Flat cables to an engraver's moving head lie in a groove on a fixed brace. Half of their run must be held there while the other half rolls off freely.

Datum: groove's middle height, at the point where the cables must be free to leave; x towards the fixed end, mm.
- Groove 19 high, 2 deep, filled flush by the cables.
- The brace's upper edge is 11.5 above the datum.
- M3 threads in the brace at x 9 and 121, 13 below the datum.
- At x 153 the cables come out of an upright and need room to bend into the groove.
- A moving screw head passes 8 in front of the brace.
- The part shows through a slot in the hood.
- Needed: 200 a year.

The cables only have to be kept from springing out, so a flat strip is enough. It is 1.5 mm DC01, laser-cut with no bends, and powder-coated because it shows.

It starts exactly at the datum, since anything further left would pinch the rolling part. It ends at 130 mm, which leaves 23 mm for the cables to bend in from the upright.

The strip is 23 mm high and overlaps the groove by 2 mm above and below. Above the groove there is only that 2 mm of brace, with no room for a screw. Both screws therefore sit in 9 mm wide tabs that reach down to the threads. With 1.5 mm of sheet and low screw heads, the moving screw still passes clear.

The model, in CadQuery:

```python
"""Ribbon cover. Holds the fixed run of the flat cables in the brace's groove. Origin: the middle of its left edge, on the brace."""

import cadquery as cq

CLEAR = {3: 3.4, 4: 4.5, 5: 5.5, 6: 6.6, 8: 9.0}
SHEET = 1.5
RIBBON_COVER_L, RIBBON_COVER_H, RIBBON_SCREWS, RIBBON_SCREW_DROP = 130, 23, (9, 121), 13

cover = (
    cq.Workplane("XZ")
    .center(RIBBON_COVER_L / 2, 0)
    .rect(RIBBON_COVER_L, RIBBON_COVER_H)
    .extrude(SHEET)
    .edges("|Y")
    .fillet(2)
)

tabs = (
    cq.Workplane("XZ")
    .pushPoints([(x, -(RIBBON_SCREW_DROP + 4.5) / 2) for x in RIBBON_SCREWS])
    .rect(9, RIBBON_SCREW_DROP + 4.5)
    .extrude(SHEET)
    .edges("|Y")
    .fillet(4)
)

result = (
    cover.union(tabs)
    .copyWorkplane(cq.Workplane("XZ", origin=(0, -SHEET, 0)))
    .pushPoints([(x, -RIBBON_SCREW_DROP) for x in RIBBON_SCREWS])
    .hole(CLEAR[3])
)
```
